This is the front strip of a grill's ash drawer. It covers the slot that the drawer slides through and stops the drawer when it is pushed in.

Heights are from the firebox floor, depths forward from the firebox's outside face. The slot is 768 mm wide and runs from 0 to 38. Above it the front wall starts with a bend of 1.6 mm outside radius. The fuel door's hinge brackets hang over the strip, down to 44, and with that door open its lugs reach down to 43; stay below both. The drawer is drawn out with that door shut, since the open door's handle hangs in its way. With the drawer shut, the pan's front wall stands at depth 8.2. It is flat over 722 mm and reaches from 0.8 to 21.8; the strip is spot welded to it.

A 150 mm wide pull is welded to the strip's outside, in the middle, up to height 20. The pull's braces pass back underneath at height −5, so stay above that. People tug it with up to 100 N. It sees warm ash and rain. Yearly need: 20,000.

A shallow channel does both jobs: its face covers the slot, and its upper lip is the stop. It is blanked and folded from 0.8 mm DC01, then enamelled with the drawer after welding, since wet ash attacks paint.

The face lies on the pan's front wall, so its outside is at depth 9. Both lips turn back 9 mm and end at the firebox's face. The upper lip lies 41.6 to 42.4 mm above the floor, so its edge lands on flat wall above the 1.6 mm bend and cannot ride into the slot. Its top passes 1.6 mm under the hinge brackets, and lies 0.6 mm lower than the open fuel door's lugs. The lower lip ends at −4.4, which leaves 0.6 mm over the pull's braces. The lips also keep the long strip straight.

The strip is 776 mm wide, wider than the pan. At 752 mm it would leave 8 mm of the slot uncovered at each side, and up to 11 mm at one side, since the 762 mm pan can shift 3 mm each way. At 776 mm it laps the slot by 4 mm at each side, more than the pan can shift. The end walls and the cart's legs are flush with the firebox's face there, so nothing is in the way.

The model, in FreeCAD:

```python
"""Drawer front. Its upper lip stops on the front panel.

The origin is on the ground under the firebox's middle, with z up and the front facing -x.
The firebox's outside face is at x = -243 and its floor at z = 590.
"""

import FreeCAD as App
import Part
from FreeCAD import Vector

X = 243
FLOOR = 590
T = 0.8
SLOT_TOP = 628  # of the drawer's slot
FRONT_W = 776  # laps the slot by more than the drawer's side play
FASCIA = 9

face, low, high = -X - FASCIA, FLOOR - 4, SLOT_TOP + 4
middle = (low + high) / 2


def rounded_box(x, width, height, radius):
    """Box from x backwards, with its long front edges rounded."""
    box = Part.makeBox(FASCIA, width, height, Vector(x, -width / 2, middle - height / 2))
    edges = [
        e
        for e in box.Edges
        if abs(e.CenterOfMass.x - x) < 1e-4 and abs(e.CenterOfMass.y) < 1e-4
    ]
    return box.makeFillet(radius, edges)


inside = rounded_box(face + T, FRONT_W + 10, high - low - T, T)

result = rounded_box(face, FRONT_W, high - low + T, 2 * T).cut(inside)
Part.show(result)
```
